Between the barrel of a water cannon and its nozzle sits a flow straightener. This part joins barrel and nozzle, and houses the straightener. Zero is the barrel's end face, positive toward the nozzle (mm).

- Barrel: 46 bore, M60 x 1.5 outside from -15 to 0.
- Straightener: 49.4 across, from 1.6 to 27.4, with a gasket of 54 x 46 x 2 at each end, to be squeezed to 1.6.
- Nozzle: flange 58 across, seated at 29, held by a collar with an M60 x 1.5 internal thread that begins at 18.5.
- An actuator runs alongside, 38 from the axis.
- 12 bar inside, 18 bar at test; the nozzle pulls with up to 2.8 kN, and with 4.2 kN at test.
- Outdoors and wet; taken apart by hand tools to clear debris.
- 500 a year.

The joints should not depend on how hard someone pulls the wrench. At each end a recess 1.6 mm deep holds the 2 mm gasket, and the metal faces meet round it, so the squeeze is always 0.4 mm. The same faces set the straightener's room at 25.8 mm.

The part is a plain turned tube in 6061, made in two chuckings. It has an internal M60 x 1.5 thread toward the barrel and an external one toward the collar. The bore is 50 mm, which gives the straightener 0.3 mm all round.

The outside is 70 mm, 3 mm clear of the actuator, and smooth for a strap wrench. At the relief of the outer thread the wall is thinnest in the pulled length, 57.6 over 50 mm: 2,800 N / 642 mm² is 4.4 MPa, and the test's 4,200 N make it 6.5 MPa. Anodising and paint protect it from the weather.

The part in FreeCAD (millimetres):

```python
"""Barrel coupling. The barrel's end face, zero in the brief, lies at z = 140 here; +z points toward the nozzle."""

import math
import FreeCAD as App
import Part
from FreeCAD import Vector

EDGE = 0.5
BARREL_END = 140
COUPLING_AT = 124
COLLAR_AT = 158.5
COUPLING_END = 169
NOZZLE_M = 60
THREAD_RELIEF = 3
COUPLING_D = 70
COUPLING_BORE = 50
GASKET_RECESS = 54.5
GASKET_SQUEEZED = 1.6


def turn(outline):
    """Revolves a closed outline of (diameter, z) about the z axis."""
    points = [Vector(d / 2, 0, z) for d, z in outline]
    half = Part.Face(Part.makePolygon(points + points[:1]))
    return half.revolve(Vector(0, 0, 0), Vector(0, 0, 1), 360)


def male_thread(d, start, end):
    """A nozzle thread with its relief at start and its chamfer at end."""
    root = d - 2.4
    return [(root, start), (root, start + THREAD_RELIEF), (d, start + THREAD_RELIEF), (d, end - 1), (d - 2, end)]


def female_thread(d, start, end):
    """A nozzle thread with its mouth at start and its relief at end."""
    way = math.copysign(1, end - start)
    return [(d + 1, start), (d, start + way * EDGE), (d, end - way * THREAD_RELIEF), (d + 0.6, end - way * THREAD_RELIEF), (d + 0.6, end)]


COUPLING_SEAT = BARREL_END + GASKET_SQUEEZED
CORE_SEAT = COUPLING_END - GASKET_SQUEEZED


def coupling_outline():
    return [(COUPLING_D - 3, COUPLING_AT), (COUPLING_D, COUPLING_AT + 1.5), (COUPLING_D, COLLAR_AT - 2 * EDGE), (COUPLING_D - 2 * EDGE, COLLAR_AT - EDGE),
            *male_thread(NOZZLE_M, COLLAR_AT - EDGE, COUPLING_END)]


def coupling_bore():
    return [*female_thread(NOZZLE_M, COUPLING_AT, BARREL_END), (GASKET_RECESS, BARREL_END), (GASKET_RECESS, COUPLING_SEAT), (COUPLING_BORE, COUPLING_SEAT),
            (COUPLING_BORE, CORE_SEAT), (GASKET_RECESS, CORE_SEAT), (GASKET_RECESS, COUPLING_END)]


coupling = turn(coupling_outline() + coupling_bore()[::-1])

result = coupling
Part.show(result)
```
